- Carries oiled air at 5 bar from a hose joint into the rear cap of a tool spindle. It is unscrewed whenever the spindle goes into its holder.
- Datum: the small end of the cone seat in the cap, 2.8 mm from the spindle's centre plane.
- Inwards: a 5.7 mm bore for 1.2 mm, with a 4.5 x 0.6 mm O-ring, then M5.5x0.5 to 7.3 mm. The air duct beyond is 3.5 mm wide.
- Outwards: the cone, 30 degrees a side, then a 7 mm reamed socket to about 4.9 mm.
- Hose joint: female G1/8, 6 mm of thread, closed by an 8 mm copper washer. It is 29.5 mm long and 16.2 mm across corners.
- A second pipe with an equal joint starts 9.6 mm away, leaning away at 20 degrees.
- Nothing may reach more than 65 mm below the spindle's axis.
- A knock of 100 N on the joint, along the spindle.
- Coolant and chips; 1,500 a year.

A knock on the joint decides the shape. With 100 N some 36 mm out, the 4.8 mm neck behind the stud's thread would see about 470 MPa if it stood alone. So the body is 6.98 mm across and fits the reamed socket. There the stress is 100 N x 31 mm / 31 mm³ = 100 MPa. Stainless 420 suits that load and the coolant, and the pipe is turned from bar.

The neck is the thread's relief and the O-ring's groove in one. It squeezes the 0.6 mm cord by about a quarter. The cone stops the pipe.

The bore is 3.5 mm, like the duct, which leaves 0.65 mm of wall at the neck.

The pipe ends 29.5 mm from the seat. The two joints then begin 17.7 mm apart, enough for their 16.2 mm corners, and reach 56 mm below the axis. The flat end presses on the copper washer. Two flats on an 8 mm collar take a 7 mm spanner.

The model, in build123d:

```python
"""Inlet pipe."""

from math import radians, tan
from build123d import *

EDGE = 0.3
PILOT_PLAY = 0.02
SEAT_ANGLE = 30
INLET_THREAD = 5.5
STUD_L = 6.5
PIPE_WALL = 1
GLAND_L = 1.2
GLAND_OVER = 0.2
GLAND_UNDER = 0.7
GLAND_R = 0.5
PIPE_D, PIPE_L, PIPE_NECK_D, PIPE_NECK_Z, PIPE_NECK_L, PIPE_AF = 7, 29.5, 8, 16.5, 4, 6.9  # flats for a 7 mm spanner
G_THREAD = 9.73


def steps(z, *lands):
    """A stepped profile that starts at z; each land is (diameter, z of its end)."""
    points = []
    for d, end in lands:
        points += [(d, z), (d, end)]
        z = end
    return points


def chamfered(profile, front=EDGE, rear=EDGE):
    """The profile with its two ends chamfered; negative sizes for a bore."""
    (d0, z0), *middle, (d1, z1) = profile
    start = [(d0 - 2 * front, z0)] * bool(front) + [(d0, z0 + abs(front))]
    return start + middle + [(d1, z1 - abs(rear))] + [(d1 - 2 * rear, z1)] * bool(rear)


def half_section(outside, inside=None):
    inside = inside or [(0, outside[0][1]), (0, outside[-1][1])]
    with BuildSketch(Plane.XZ) as section:
        Polygon(*dict.fromkeys((d / 2, z) for d, z in inside + outside[::-1]), align=None)
    return section.sketch


def seat_cone(thread, d):
    """Where a pipe's seat, which also leads its O-ring in, is d across."""
    return (d - thread - GLAND_OVER) / 2 / tan(radians(SEAT_ANGLE))


def pipe_outside(thread):
    """From the small end of the cone that seats in the cap."""
    body_d = PIPE_D - PILOT_PLAY
    return chamfered(steps(-STUD_L, (thread, seat_cone(thread, thread)))
                     + steps(seat_cone(thread, body_d), (body_d, PIPE_NECK_Z), (PIPE_NECK_D, PIPE_NECK_Z + PIPE_NECK_L), (G_THREAD, PIPE_L)), EDGE, 2 * EDGE)


stud = INLET_THREAD

with BuildPart() as pipe:
    revolve(half_section(pipe_outside(stud)), Axis.Z)
    with BuildSketch(Plane.XZ):  # the thread's round relief holds the O-ring
        with Locations(((stud - GLAND_UNDER) / 2, 0)):
            RectangleRounded(PIPE_D, GLAND_L, GLAND_R, align=(Align.MIN, Align.MAX))
    revolve(axis=Axis.Z, mode=Mode.SUBTRACT)
    Hole(stud / 2 - PIPE_WALL)
    with BuildSketch(Plane.XY.offset(PIPE_NECK_Z)):  # spanner flats
        Circle(PIPE_NECK_D)
        Rectangle(2 * PIPE_NECK_D, PIPE_AF, mode=Mode.SUBTRACT)
    extrude(amount=PIPE_NECK_L, mode=Mode.SUBTRACT)

result = pipe.part
```
